- The screw of a folding corkscrew; it is twisted into the cork and pulls it out.
- Datum: its pivot axis; x runs toward the point.
- It turns on a 2.5 mm rivet in a slot 2.5 mm wide, whose side plates reach 6 mm along x.
- A spring leaf bears on it 2.2 mm from the pivot, with up to about 190 N. The leaf must hold it both folded and at 90°, and may be lifted 0.7 mm between the two.
- Corks: 24 mm across, 38 to 49 mm long, in an 18.5 mm bore.
- Pull: 400 N along x.
- Folded, it has a space 11.9 mm wide and 12 mm high from x = 14 to 60; past that the handle slopes in toward its axis.
- Wine and damp; 15,000 corks.
- Needed: 100,000 a year.

The piece is a detent cam at one end and a screw at the other, made from one 3 mm wire of 420 stainless. It is upset, cranked and coiled soft, then milled, hardened and ground.

The upset end gives a tang 4.4 mm wide and 2.4 mm thick. Its side and its end both lie 2.2 mm from the pivot, so the leaf rests flat in both positions. The 0.5 mm corners lift it by 0.7 mm. The flats run 7.3 mm past the pivot, since round wire wouldn't enter the slot.

The shank cranks out so that the coil's axis passes through the pivot. At up to 3.6 mm off that axis, 400 N bends the wire by 543 MPa, hence the hardening.

The coil is 9 mm across, with a 9.3 mm pitch and 4.6 turns, 43 mm long. The last half turn tapers along the helix to a needle. A groove 0.25 mm deep runs along the outside.

CAD program (CadQuery, mm):

```python
"""Worm."""

from math import atan2, cos, hypot, pi, sin, tan
import cadquery as cq

SLOT = 2.5  # between the side plates
TANG_T = SLOT - 0.1  # the tang is ground to this, to turn freely in the slot
PIVOT_D = 2.5
PIVOT_PLAY = 0.05  # of the rivet in the tang's reamed hole
WIRE = 3.0
COIL_R = 3.0
PITCH = 9.3
FLUTE_R, FLUTE_DEPTH = 0.6, 0.25  # the groove along the outside of the coil
UPSET_D, UPSET_L = 4.7, 4.8  # the tang is the wire's upset end; its flats are milled instead of pressed
TANG_W, TANG_R, TANG_L = 4.4, 0.5, 9.5  # square, with round corners; the flats run on until the shank is clear of the side plates
CRANK_AT, CRANK_R, CRANK_LEG = 12.7, 3.0, 3.8  # the shank cranks out to the coil
COIL_AT, COIL_TURNS = 23.3, 4.6
POINT_TURNS, POINT_R = 0.5, 0.1  # the needle tapers along the helix


def worm_crank():
    """The corners of the shank's middle line up to the coil."""
    out = hypot(COIL_R, CRANK_LEG)
    return [cq.Vector(-TANG_W / 2, 0, 0), cq.Vector(CRANK_AT, 0, 0), cq.Vector(COIL_AT, 0, out),
            cq.Vector(COIL_AT, -COIL_R * CRANK_LEG / out, COIL_R**2 / out)]


def worm_coil(first, last):
    """The coil's middle line between two numbers of turns."""
    start = worm_crank()[-1]
    angle = atan2(start.z, start.y) + 2 * pi * first
    plane = cq.Plane(origin=(COIL_AT + first * PITCH, 0, 0), xDir=(0, cos(angle), sin(angle)), normal=(1, 0, 0))
    helix = cq.Wire.makeHelix(PITCH, PITCH * (last - first), COIL_R)
    return helix.moved(cq.Location(plane)).Edges()[0]


def across_coil(coil, place):
    """The plane square to the wire, with x away from the worm's axis and y toward its tang."""
    point = coil.positionAt(place)
    return cq.Plane(origin=point.toTuple(), xDir=(0, point.y, point.z), normal=coil.tangentAt(place).toTuple())


def worm_shank():
    """The shank's middle line, which stops a little short of the coil."""
    end, crank, corner, start = worm_crank()
    along, slope = cq.Vector(1, 0, 0), (corner - crank).normalized()
    setback = CRANK_R * tan(along.getAngle(slope) / 2)
    crank_in, crank_out = crank - along * setback, crank + slope * setback
    bend_in = corner - slope * CRANK_LEG
    edges = [
        cq.Edge.makeLine(end, crank_in),
        cq.Edge.makeTangentArc(crank_in, along, crank_out),
        cq.Edge.makeLine(crank_out, bend_in),
    ]
    bend = cq.Edge.makeTangentArc(bend_in, slope, start)
    straight = sum(edge.Length() for edge in edges)
    bend_length = 0.96 * (straight + bend.Length() + CRANK_LEG / 100) - straight
    stop = bend.positionAt(bend_length / bend.Length())
    return edges + [cq.Edge.makeTangentArc(bend_in, slope, stop)]


end = worm_crank()[0]
coil_end = COIL_TURNS - POINT_TURNS
turns = [0.05 + (coil_end - 0.05) * k / 8 for k in range(9)]
coil = [worm_coil(first, last) for first, last in zip(turns, turns[1:])]
point = worm_coil(coil_end, COIL_TURNS)

shank = worm_shank()
blend = cq.Edge.makeSpline(
    [shank[-1].positionAt(1), coil[0].positionAt(0)],
    tangents=[shank[-1].tangentAt(1), coil[0].tangentAt(0)],
)
worm = (
    cq.Workplane("YZ", origin=end.toTuple())
    .circle(WIRE / 2)
    .sweep(cq.Wire.assembleEdges(shank + [blend]), transition="transformed")
)
upset = cq.Workplane("YZ", origin=end.toTuple()).circle(UPSET_D / 2).extrude(UPSET_L)
worm = worm.union(upset)

flat = cq.Workplane("XY").box(2 * TANG_L, 2 * UPSET_D, WIRE).edges("|Y").fillet(TANG_R)
for side in (1, -1):
    worm = worm.cut(flat.translate((end.x, 0, side * (TANG_T + WIRE) / 2)))

tang = (
    cq.Workplane("XY", origin=end.toTuple())
    .box(TANG_L, TANG_W, 2 * WIRE, centered=(False, True, True))
    .edges("|Z")
    .fillet(TANG_R)
)
around_tang = (
    cq.Workplane("XY", origin=end.toTuple())
    .box(UPSET_L, 2 * UPSET_D, 2 * WIRE, centered=(False, True, True))
    .cut(tang)
)
pivot = cq.Workplane("XY").circle((PIVOT_D + PIVOT_PLAY) / 2).extrude(WIRE, both=True)
worm = worm.cut(around_tang).cut(pivot)

fluted = (
    cq.Sketch()
    .circle(WIRE / 2)
    .push([(WIRE / 2 + FLUTE_R - FLUTE_DEPTH, 0)])
    .circle(FLUTE_R, mode="s")
    .reset()
)
spiral = (
    cq.Workplane(across_coil(coil[0], 0))
    .placeSketch(fluted)
    .sweep(cq.Wire.assembleEdges(coil), isFrenet=True, transition="transformed")
)

sections = []
for k in range(7):
    taper = (WIRE / 2 - POINT_R) * k / 6
    sections.append(cq.Workplane(across_coil(point, k / 6)).center(0, taper).circle(WIRE / 2 - taper).val())
needle = cq.Workplane(obj=cq.Solid.makeLoft(sections))

result = worm.union(spiral).union(needle)
```
